- Small parts, down to 5 mm across, could roll off the work shelf of a parts washer or fall through it. This container holds about 2 L of them while cleaner is run over them.
- It stands loose on the shelf, a flat steel plate of 472 x 700 mm with 6 mm drain holes at 50 x 60 mm pitch. The user moves it about and lifts it out by hand.
- Cleaner must run out of it and on to those holes.
- Datum: top of the shelf. The closed lid's stiffener is 77 mm above it, and the lid must shut wherever the container stands.
- Load: about 80 N of small steel parts (2 L x 4 kg/L x 9.81).
- It is wetted by high-flash solvent or water-based cleaner.
- Yearly number: 4,000.

I draw the basket in one piece from 0.8 mm DC01, so it has no seams to trap dirt. It is 150 x 220 mm and 65 mm deep, which holds about 2 L. The 25 mm corners and the 3.2 mm inside radius at the floor let the metal flow in the draw.

Round 4 mm holes, 10 x 16 of them at 10 mm pitch, drain the floor. Six slots of 90 x 4 mm would keep back a 5 mm ball, but not a flat part: an M2 washer, 5 mm across and 0.3 mm thick, would slip through on edge and could then fall through the shelf's 6 mm holes. A round hole is only 4 mm wide in every direction, so it keeps back the washer too, and the holes have nearly the same open area as the slots (2,010 mm² against 2,140 mm²). They are pierced after drawing, so the draw can't distort them.

On a flat shelf the holes would be covered. Four dimples therefore lift the floor 2.4 mm, and cleaner can spread to the shelf's holes. Each foot is 14 mm across and can't drop into a 6 mm hole.

A 7 mm flange stiffens the rim and gives the fingers a hold. The rim stands 67.4 mm above the shelf, so the lid's stiffener clears it by about 10 mm. Powder coating protects the steel.

The part in FreeCAD (millimetres):

```python
"""Basket. z = 0 is the underside of its floor, 2.4 mm above the top of the shelf."""

import FreeCAD as App
import Part
from FreeCAD import Vector

THIN = 0.8
BASKET = (150, 220, 65, 25, THIN)  # width, length, depth, corner radius and gauge
BASKET_FLANGE = 7
# drain holes: round, so that a flat part can't slip through on edge
BASKET_HOLE, BASKET_HOLES = 4, [Vector(x, y, 0) for x in range(-45, 46, 10) for y in range(-75, 76, 10)]
DIMPLE_D, DIMPLE_H = 14, 3 * THIN
DIMPLES = [Vector(x, y, 0) for x in (-48, 48) for y in (-92, 92)]  # the basket's feet


def rounded_box(width, length, height, corner, z):
    """A box centred on the Z axis, with its upright edges rounded."""
    box = Part.makeBox(width, length, height, Vector(-width / 2, -length / 2, z))
    upright = [e for e in box.Edges if abs(e.CenterOfMass.z - z - height / 2) < 1e-4]
    return box.makeFillet(corner, upright)


def pan(width, length, depth, corner, t, flange, feet):
    """A drawn pan, with radii of four gauges and dimples for feet."""
    part = rounded_box(width, length, depth, corner, 0)
    part = part.fuse(rounded_box(width + 2 * flange, length + 2 * flange, t, corner + flange, depth - t))
    part = part.removeSplitter()
    part = part.cut(rounded_box(width - 2 * t, length - 2 * t, depth, corner - t, t))
    for z, r in ((t, 4 * t), (depth - t, 4 * t), (0, 5 * t), (depth, 5 * t)):
        # the edges at this height, without the rim of the flange
        edges = [
            e for e in part.Edges
            if all(
                abs(v.Z - z) < 1e-4 and abs(v.X) < width / 2 + 0.01 and abs(v.Y) < length / 2 + 0.01
                for v in e.Vertexes
            )
        ]
        part = part.makeFillet(r, edges)
    for foot in feet:
        outer, inner = [
            Part.makeCone(DIMPLE_D / 2, DIMPLE_D / 2 + 1.5 * DIMPLE_H, DIMPLE_H, foot + Vector(0, 0, z - DIMPLE_H))
            for z in (0, t)
        ]
        part = part.fuse(outer).cut(inner)
    return part.removeSplitter()


part = pan(*BASKET, BASKET_FLANGE, DIMPLES)
part = part.cut([Part.makeCylinder(BASKET_HOLE / 2, THIN, p) for p in BASKET_HOLES])

result = part.removeSplitter()
Part.show(result)
```
